Hand snips for steel sheet need their upper-lying blade. Coordinates start at the blade pivot, with the mating face at z = 0, the jaws toward −x and the tool shut.

- It lies above z = 0 and turns on a 7.96 mm ground journal.
- Its tail sits in a channel spanning z −0.1 to 7.1, on a 6 mm pin at (51.5, 12).
- It clears handle noses of 7.4 mm radius about (22.5, 0).
- Opening ends on the channel's front edge, x = 46.5, above y = 19.5; behind that, room to y = 18.5.
- Closing ends on the other handle's rim: a line through (41.8, 3.1), falling 12° rearward.
- The opposing edge passes (−20, 1.9), (−36, 7.6), (−54.5, 17.8), metal above it. Opening is 17.6°; cut at least 30 mm.
- Loads: 1.7 kN at the tail, 3.5 kN on the edge.
- Edge 55 to 62 HRC from one hardening heat.
- Yearly need: 100,000.

The channel and the mating face allow a flat blade 7 mm thick, so I forge it without a step, in 42CrMo4. The tail arches over the handle noses. At the neck it is about 13 mm deep, and 1.7 kN acting 33 mm away gives about 300 MPa.

Both stops are milled, because forged surfaces would scatter the travel. The opening shoulder has a relieved foot, so the channel's edge meets only the flat. A toe under the tail is cut to the slope of the other handle's rim and leaves 0.08 mm for burr and paint.

The bore is 8 mm and ground; the pin hole is reamed to 6.1 mm. The cutting edge curves outward, so it crosses its partner at 14 to 23° all the way and cuts 34 mm. Fine serrations hold the sheet. From 28 mm ahead of the pivot the face is bowed, by 0.04 mm at the tip, which keeps the edges in contact.

CAD program (CadQuery, mm):

```python
"""Near blade."""

import math
import cadquery as cq

PIVOT = (22.5, 0)  # handle pivot
TAIL = (51.5, 12)  # upper tail pivot; the lower one is its mirror image
SQUEEZE = 2  # degrees from latched to the closing stop
REAMED = 6.1
STOP_PLAY = 0.08  # room for burr and paint at the stops
BLADE_T = 7
TIP_T, TIP_X, TAPER_X = 3.5, -54.5, -12  # the jaws thin toward their tips
BOW, BOW_FROM, JAW_L = 0.04, 28, 57  # each tip is set so far past z = 0: the jaws spring apart and press their edges together with 35 to 50 N
PARTING, DRAFT, ROUND = 1.2, 5, 2  # the dies part this far from the mating face
FACE_STOCK, EDGE_STOCK = 1, 0.2
EDGE_ANGLE = 75  # the wedge of a cutting edge
TOOTH_PITCH, TOOTH_DEPTH, TOOTH_FROM, TEETH = 0.64, 0.15, 7, 56  # serration
SHOULDER_X = 46.4
SHOULDER_Y, SHOULDER_R, UNDERCUT = 19.4, 2, 2  # the milled open stop is relieved at its foot
FORGED_X = SHOULDER_X + FACE_STOCK
NEAR_OUTLINE = [(TIP_X, 15.6, 3), (TIP_X, 23.5, 3), (-12.5, 8.4, 6), (7, 21.1, 60), (29, 26, 90), (FORGED_X, 25.8, 2.6),
                (FORGED_X, 18.3, 2), (57.8, 18.3, 6), (57.8, 7, 6), (43, 0.6, 3), (35.5, 2.6, 3), (29.5, 10.5, 5), (19, 11.5, 9),
                (11.6, 4, 10), (10.8, -7, 10), (0, -13.5, 13), (-24, -2.7, 150)]
NEAR_EDGE = [(-60, 19.4, 0), (-39.5, 16, 130), (-13.5, 7, 6), (-2, 22, 0), (-60, 32, 0)]  # the room in front of the cutting edge
NEAR_CREST = [(-62, 13, 0), (-41, 10.6, 130), (-14.5, 0.4, 8), (4, 22, 0), (-62, 34, 0)]  # the same at the top of the slope
CRANK_TURN = -22  # degrees from the x axis to the line along the jaws, on which the bow is drawn
TOE_ALONG, TOE_L = 27.5, 20  # the closing stop is milled so far along the handle's rim
BOLT_HOLE = 8
NOSE = [(15.2, -8.8, 7.4), (15.2, 5.6, 7.4)]
RIM_KNEE = (114, 14.9)


def tangent_points(before, corner, after):
    """Where the rounding of a corner (x, y, radius) meets its two sides."""
    at = cq.Vector(corner[0], corner[1])
    ways = [(cq.Vector(c[0], c[1]) - at).normalized() for c in (before, after)]
    reach = corner[2] / math.tan(ways[0].getAngle(ways[1]) / 2)
    return [at + way * reach for way in ways]


def rounded(corners, z=0):
    """A flat outline through corners (x, y, radius)."""
    turns = [tangent_points(corners[i - 1], c, corners[(i + 1) % len(corners)]) for i, c in enumerate(corners)]
    shape = cq.Workplane("XY", origin=(0, 0, z)).moveTo(turns[-1][1].x, turns[-1][1].y)
    for (start, end), corner in zip(turns, corners):
        shape = shape.lineTo(start.x, start.y)
        if corner[2]:
            shape = shape.tangentArcPoint((end.x, end.y), relative=False)
    return shape.close()


def slope(lower, z0, upper, z1):
    """The ruled solid between two outlines."""
    return cq.Solid.makeLoft([lower.translate(cq.Vector(0, 0, z0)), upper.translate(cq.Vector(0, 0, z1))], True)


def turn(angle):
    """A turn about the z axis."""
    return cq.Location(cq.Vector(0, 0, 0), cq.Vector(0, 0, 1), angle)


def place(x, y):
    """A shift in the plane of the blades."""
    return cq.Location(cq.Vector(x, y, 0))


def along(start, end):
    """The place at one point whose x axis runs toward another."""
    return place(*start[:2]) * turn(math.degrees(math.atan2(end[1] - start[1], end[0] - start[0])))


def linkage(swing):
    """The near blade's turn and where the upper handle lies when the handles are open by so many degrees."""
    dx, dy = TAIL[0] - PIVOT[0], TAIL[1] - PIVOT[1]
    arm_y = math.hypot(dx, dy) * math.sin(math.atan2(dy, dx) + math.radians(swing / 2))
    blade = math.degrees(math.asin(arm_y / math.hypot(*TAIL)) - math.atan2(TAIL[1], TAIL[0]))
    return blade, turn(blade) * place(*TAIL) * turn(swing / 2 - blade) * place(-TAIL[0], -TAIL[1])


def blank(outline, edge, crest):
    """A flat blade as forged, mating side down, with stock on that side and on the edge."""
    flank = rounded(edge).val().offset2D(-EDGE_STOCK, "intersection")[0]
    depth = PARTING + 2 * FACE_STOCK
    foot = flank.offset2D(depth * math.tan(math.radians(DRAFT)), "intersection")[0]
    under = (
        rounded(outline, PARTING)
        .extrude(-(PARTING + FACE_STOCK), taper=DRAFT)
        .faces("<Z")
        .edges()
        .fillet(ROUND)
    )
    jaw = (
        cq.Workplane("XZ")
        .moveTo(70, BLADE_T)
        .lineTo(TAPER_X, BLADE_T)
        .tangentArcPoint((TIP_X - 1, TIP_T), relative=False)
        .lineTo(TIP_X - 1, 0)
        .lineTo(70, 0)
        .close()
        .extrude(40, both=True)
    )
    return (
        rounded(outline, PARTING)
        .extrude(BLADE_T + 1 - PARTING, taper=DRAFT)
        .intersect(jaw)
        .faces()
        .filter(lambda f: f.normalAt().z > 0.9)
        .edges()
        .filter(lambda e: abs(e.Center().x - TAPER_X) > 1e-3)  # all round the crown, not across it
        .fillet(ROUND)
        .union(under)
        .cut(slope(flank, PARTING, rounded(crest).val(), BLADE_T + 0.1))
        .cut(slope(foot, PARTING - depth, flank, PARTING))
    )


def edge_line(edge):
    """A cutting edge, from ahead of the tip to the throat, just under the bowed face."""
    start, end = tangent_points(*edge[:3])
    throat = tangent_points(*edge[1:4])[0]
    return (
        cq.Workplane("XY", origin=(0, 0, -2 * BOW))
        .moveTo(*edge[0][:2])
        .lineTo(start.x, start.y)
        .tangentArcPoint((end.x, end.y), relative=False)
        .lineTo(throat.x, throat.y)
        .wire()
        .val()
    )


def notch(line, u):
    """Place, way along the edge and way into the metal, which lies to the right."""
    way = line.tangentAt(u)
    return line.positionAt(u), way, way.cross(cq.Vector(0, 0, 1))


def edge_bevel(edge):
    """What the wheels take off along a cutting edge: the bevel, then the serration."""
    lean = math.tan(math.radians(90 - EDGE_ANGLE))
    line = edge_line(edge)
    ends = [at - inward * 3 for at, _, inward in (notch(line, 1), notch(line, 0))]
    back = cq.Wire.makePolygon([line.positionAt(1), *ends, line.positionAt(0)])
    room = cq.Wire.assembleEdges([*line.Edges(), *back.Edges()])
    cuts = [slope(room, 0, room.offset2D(BLADE_T * lean, "intersection")[0], BLADE_T)]
    for k in range(TEETH):
        at, way, inward = notch(line, (TOOTH_FROM + k * TOOTH_PITCH) / line.Length())
        up = inward * lean + cq.Vector(0, 0, 1)
        vee = [at + inward * TOOTH_DEPTH,
               *(at + way * (s * TOOTH_PITCH * 0.45) - inward * (TOOTH_DEPTH / 4) for s in (-1, 1))]
        profile = cq.Wire.makePolygon([p - up * 0.5 for p in vee], close=True)
        cuts.append(cq.Solid.extrudeLinear(profile, [], up * 5))
    return cq.Workplane("XY").newObject(cuts)


def toe_face():
    """The stop face on the near blade's toe lies along the lower handle's rim when the snips are squeezed shut."""
    blade, handle = linkage(-SQUEEZE)
    over = cq.Location(cq.Vector(0, 0, 0), cq.Vector(1, 0, 0), 180)
    return turn(-blade) * over * handle * along(NOSE[0], RIM_KNEE) * place(TOE_ALONG, -STOP_PLAY) * over


def shoulder_cut():
    """What the mill takes off the upper tail's shoulder."""
    x, y = SHOULDER_X + SHOULDER_R, SHOULDER_Y
    return (
        cq.Workplane("XY")
        .moveTo(x, y + 5)
        .slot2D(10 + 2 * SHOULDER_R, 2 * SHOULDER_R, 90)
        .extrude(2 * BLADE_T, both=True)
        .moveTo(x - UNDERCUT / 2, y)
        .slot2D(UNDERCUT + 2 * SHOULDER_R, 2 * SHOULDER_R)
        .extrude(2 * BLADE_T, both=True)
    )


# mating face
mating = (
    cq.Workplane("XZ")
    .polyline([(-80, -BLADE_T), (80, -BLADE_T), (80, 0), (-BOW_FROM, 0), (BOW_FROM - 2 * JAW_L, -2 * BOW)])
    .close()
    .extrude(50, both=True)
    .rotate((0, 0, 0), (0, 0, 1), CRANK_TURN)
)

# closing stop
toe = cq.Workplane("XY").box(TOE_L, 5, BLADE_T, centered=(True, False, False)).translate((0, -5, 0))

blade = (
    blank(NEAR_OUTLINE, NEAR_EDGE, NEAR_CREST)
    .cut(mating)
    .cut(edge_bevel(NEAR_EDGE))
    .cut(shoulder_cut())
    .cut(toe.val().moved(toe_face()))
    .copyWorkplane(cq.Workplane("XY", origin=(0, 0, BLADE_T)))
    .pushPoints([(0, 0)])
    .hole(BOLT_HOLE)
    .pushPoints([TAIL])
    .hole(REAMED)
)

result = blade
```
